- One stands at each end of a combat robot's battery, to keep it in place in a ram. Straps only hold the battery down.
- Battery: 115 mm wide, 69 mm long and 23 mm high, in a thin sleeve that must not be cut. Its sides are fully rounded. It lies on 3 mm of foam on an aluminium deck.
- Deck: three 3.4 mm holes in a row, at the centre and 48 mm each side. The row is 4.5 mm beyond the battery's end, and screws come from below.
- Room: 8.7 mm beyond the battery's end, and 124 mm across between two speed controllers. The straps start 10 mm in from the end. Leads cross 17 mm above the deck.
- Load: 213 N from the battery, endways or sideways.
- Needed: two a year.

The sleeve covers live cells, so the stop should be a smooth insulator. Acetal mills cleanly and takes thread-forming screws, which suits two pieces, but it is too weak for the horns.

Endways, an 8 mm bar takes the blow, 0.5 mm from the battery. Sideways, a horn at each end reaches 6.5 mm along the battery and stops short of the straps. The horns are 116 mm apart, again with 0.5 mm a side. Each is 3.5 mm thick, which brings the stop to 123 mm between the controllers.

A horn's rounded tip leaves 5.5 mm of flat face to bear on the battery. If one horn takes all 213 N, its root sees 213 × 3.25 = 0.7 N m. Over its full height that would be about 21 MPa, but the battery's rounded side touches it only 1.5 mm below the top. Spread at 45°, the load reaches the root over 1.5 + 3.25 = 4.75 mm, which makes about 71 MPa. That is above acetal's yield of about 65 MPa, so the horn may stay bent. In a square side blow the horns of both stops share the load, at about 36 MPa each, and hold. A skewed blow can put it all on one, and there is no room for a thicker horn. The stops must therefore be milled from unfilled PEEK instead of acetal. It yields at about 100 MPa, insulates as well and takes the same screws. The model doesn't name a material yet. The stop is 16 mm high, so it covers the middle of the battery's rounded side, 14.5 mm up, and stays under the leads.

Reliefs of 2.5 mm radius inside the corners keep the battery's own corners from bearing there. Square edges facing the battery, at the horns' tips, beside the reliefs and along the top, could cut the sleeve. The upright ones are therefore rounded to 1 mm, like the outer corners, and the whole top edge to 0.5 mm. The horns' flat faces still end 1 mm above the line where the battery's side touches them. Three 2.3 mm pilot holes run right through for the 2.9 mm screws.

The part in CadQuery (millimetres):

```python
"""Battery stop. The bar stops the pack in a ram, and the horns in a side blow; its straps only hold it down."""

import cadquery as cq

CELL = 23
CELL_COLUMNS = 5
STOP_WIDTH, STOP_HEIGHT, STOP_PLAY, STOP_SCREW_XS, STOP_PILOT = 8, 16, 0.5, (-48, 0, 48), 2.3
HORN_WIDTH, HORN_LENGTH, HORN_RELIEF = 3.5, 7, 2.5
STOP_CORNER, STOP_EDGE = 1, 0.5  # radii of the upright edges and of the top edge, which must not cut the pack's sleeve
BATTERY_WIDTH = CELL * CELL_COLUMNS
STOP_INSIDE = BATTERY_WIDTH + 2 * STOP_PLAY
STOP_LENGTH = STOP_INSIDE + 2 * HORN_WIDTH
# The upright edges that face the pack: at the horns' tips and beside the reliefs
PACK_CORNERS = [(side * x, y, STOP_HEIGHT / 2) for side in (-1, 1) for x, y in ((STOP_INSIDE / 2, STOP_WIDTH / 2 + HORN_LENGTH), (STOP_INSIDE / 2 - 2 * HORN_RELIEF, STOP_WIDTH / 2))]


def stop_outline():
    """A bar with a horn at each end, toward +y; the reliefs take the pack's corners."""
    end, inside, relief = STOP_LENGTH / 2, STOP_INSIDE / 2, HORN_RELIEF
    front, tip = STOP_WIDTH / 2, STOP_WIDTH / 2 + HORN_LENGTH
    return (
        cq.Workplane("XY")
        .moveTo(-end, -front)
        .lineTo(end, -front)
        .lineTo(end, tip)
        .lineTo(inside, tip)
        .lineTo(inside, front)
        .threePointArc((inside - relief, front - relief), (inside - 2 * relief, front))
        .lineTo(-inside + 2 * relief, front)
        .threePointArc((-inside + relief, front - relief), (-inside, front))
        .lineTo(-inside, tip)
        .lineTo(-end, tip)
        .close()
    )


stop = stop_outline().extrude(STOP_HEIGHT).edges("|Z and (<X or >X)").fillet(STOP_CORNER)
uprights = [stop.edges(cq.selectors.NearestToPointSelector(corner)).val() for corner in PACK_CORNERS]
stop = stop.newObject(uprights).fillet(STOP_CORNER)
stop = stop.faces(">Z").edges().fillet(STOP_EDGE)
stop = (
    stop.faces(">Z")
    .workplane(origin=(0, 0, 0))
    .pushPoints([(x, 0) for x in STOP_SCREW_XS])
    .hole(STOP_PILOT)
)

result = stop
```
